- The single upright of a drop tube in a marble run, and also a bearing for a shaft that passes under the tube.
- Heights are from the table, sideways distances from the post's centreline.
- Base: top face at 4 mm, with 3.92 × 4 mm holes at ±11.5 mm.
- Shaft: a 17.6 mm journal at height 37.05 mm on the centreline, 36 rpm, waxed. A stalled motor pushes it sideways with about 25 N.
- Tube: eight 4 mm thick plates with 6 mm wide tabs on the centreline, the lowest with its middle at 87.5 mm, then one every 12 mm.
- Top: a head plate with its underside at 181.5 mm and 3.92 × 4 mm holes at ±11.5 mm.
- Two 4 mm rails at ±5.5 mm end here, resting at 179 mm.
- A turning rim passes 4 mm behind the post.
- Sheet wood, no glue. 4,000 a year.

All the neighbours meet one upright plane, so one plate can do both jobs. It is laser-cut from 4 mm birch plywood, 27 mm wide, just enough to take the tabs at ±11.5 mm at both ends.

The shaft runs in an 18 mm bore, 0.4 mm larger than its journal, with 4.5 mm of wood on either side. The 25 N acts in the plane of the plate, its stiff direction.

Eight mortises of 5.92 × 4 mm up the centreline grip the tube's plates by 0.08 mm. Beside them, four pairs of upright slots, 15 × 4 mm, leave webs of a little over 3 mm, and of 2 mm under the rails' notches.

The rails drop into two notches 2.5 mm deep in the top edge, which brings them to 179 mm while the head plate lies flat at 181.5 mm. Below the bore, two triangular windows leave a diagonal between the feet.

The model, in CadQuery:

```python
"""Globe tube post."""

from math import sqrt
import cadquery as cq

T = 4
TIGHT = 0.08
LEAD_IN = 0.4  # on every tab's tip and every lap's mouth
PLAY = 0.5  # between layers that pass each other
LAYER = T + PLAY
TAB = 6
BIG_BORE = 18
BALL = 10
RIM_MODULE = 1.7
PINION_Z = 11
PEDESTAL_DISCS, POLE = 5, 47
CROWN_TOP = (PEDESTAL_DISCS + 2) * T
OUTPUT_H = CROWN_TOP + RIM_MODULE * PINION_Z / 2 - 0.3
RIM_H = CROWN_TOP + POLE
FLOOR_H = RIM_H - LAYER
GAUGE = 7
RAIL_HALF = (GAUGE + T) / 2
SIDE_TAB = 11.5
TUBE_PITCH = 12
RINGS = 8
HEAD_DROP = 1.5  # the rails' notches are this much shallower than T, as the head lies only one pitch above the top ring: no ball wedges between them

low = FLOOR_H + T + BALL + 1  # lowest ring
top = low + RINGS * TUBE_PITCH

# Right half of the outline, from the bottom tab up to the lap
inner, outer = SIDE_TAB - T / 2, SIDE_TAB + T / 2
tip = top + T
floor = top + HEAD_DROP - T
lap_in, lap_out = RAIL_HALF - (T - TIGHT) / 2, RAIL_HALF + (T - TIGHT) / 2
half = [
    (inner, T),
    (inner, LEAD_IN),
    (inner + LEAD_IN, 0),
    (outer - LEAD_IN, 0),
    (outer, LEAD_IN),
    (outer, tip - LEAD_IN),
    (outer - LEAD_IN, tip),
    (inner + LEAD_IN, tip),
    (inner, tip - LEAD_IN),
    (inner, top),
    (lap_out + LEAD_IN, top),
    (lap_out, top - LEAD_IN),
    (lap_out, floor),
    (lap_in, floor),
    (lap_in, top - LEAD_IN),
    (lap_in - LEAD_IN, top),
]

# Triangular windows on both sides of a diagonal web
web = 4
x0, x1, y0, y1 = -9, 9, 2 * T, OUTPUT_H - 13
gap = web / 2 * sqrt(1 + ((y1 - y0 + web) / (x1 - x0)) ** 2)
run = (x1 - x0) * (1 - gap / (y1 - y0))

mortises = [(0, low + T / 2 + k * TUBE_PITCH) for k in range(RINGS)]
slots = [(x, low + (k + 1) * TUBE_PITCH) for x in (-8.2, 8.2) for k in range(0, RINGS - 1, 2)]

result = (
    cq.Workplane("XY", origin=(0, 0, -T / 2))
    .polyline(half + [(-x, y) for x, y in reversed(half)])
    .close()
    .extrude(T)
    .pushPoints(mortises)
    .rect(TAB - TIGHT, T)
    .cutBlind(T)
    .pushPoints(slots)
    .slot2D(15, T, 90)
    .cutBlind(T)
    .pushPoints([(0, OUTPUT_H)])
    .circle(BIG_BORE / 2)
    .cutBlind(T)
    .polyline([(x1, y0), (x1 - run, y0), (x1, y1 - gap)])
    .close()
    .cutBlind(T)
    .polyline([(x0, y1), (x0 + run, y1), (x0, y0 + gap)])
    .close()
    .cutBlind(T)
)
```
